A plastic pressure lid needs a core that takes the screw load and stiffens its floor. The core is moulded in, midway in a floor 3.6 mm thick, and plastic has to grip it on both faces.

From the lid's middle, the outline is 82 x 59 mm, and one corner is cut off at 45°, 7 mm along each side. M4 screws pass at x = ±19.75 mm in plastic sleeves whose bores start at 4.7 mm. Each pulls 2500 N through a 9 mm washer that sits on the core itself, which stays uncovered there. The lid's plastic has a modulus of about 14 GPa. The cabinet is dry. Plan for 100,000 a year.

Sheet steel does this at little thickness. I blank and pierce DC01, 1.21 mm thick, which leaves skins of 1.2 mm on both faces. In the middle of the floor it works at a poor lever, yet it still raises the bending stiffness by about half over solid plastic.

The plate is 75 x 52 mm, so its sides end about 3.4 mm inside the lid's outline. Its corners have a 5 mm radius. A sharp corner would reach the surface at the lid's cut corner, while the round one stays about 2 mm inside.

The screw holes are 4.7 mm, which leaves 46 mm² under each washer and a pressure of 54 MPa. Six further holes of 4 mm let the two skins join through the plate. It is deburred, then zinc plated because the screw seats stay bare.

CAD program (OpenSCAD, mm):

```openscad
// Spreader.

$fn = 96;

SCREW_PITCH = 39.5;
SCREW_PAIR = [[-SCREW_PITCH / 2, 0], [SCREW_PITCH / 2, 0]];
SLEEVE_BORE = 4.7;
SPREADER_L = 75;
SPREADER_W = 52;
SPREADER_T = 1.21;
SPREADER_R = 5;
KEY_D = 4;
KEYS = [for (x = [-25, 0, 25], y = [-15.5, 15.5]) [x, y]];

module rounded_rectangle(l, w, r) {
    offset(r = r)
        square([l - 2 * r, w - 2 * r], center = true);
}

module holes(places, d) {
    for (p = places)
        translate(p)
            circle(d = d);
}

module spreader() {
    linear_extrude(height = SPREADER_T)
        difference() {
            rounded_rectangle(SPREADER_L, SPREADER_W, SPREADER_R);
            holes(SCREW_PAIR, SLEEVE_BORE);
            holes(KEYS, KEY_D);
        }
}

spreader();
```
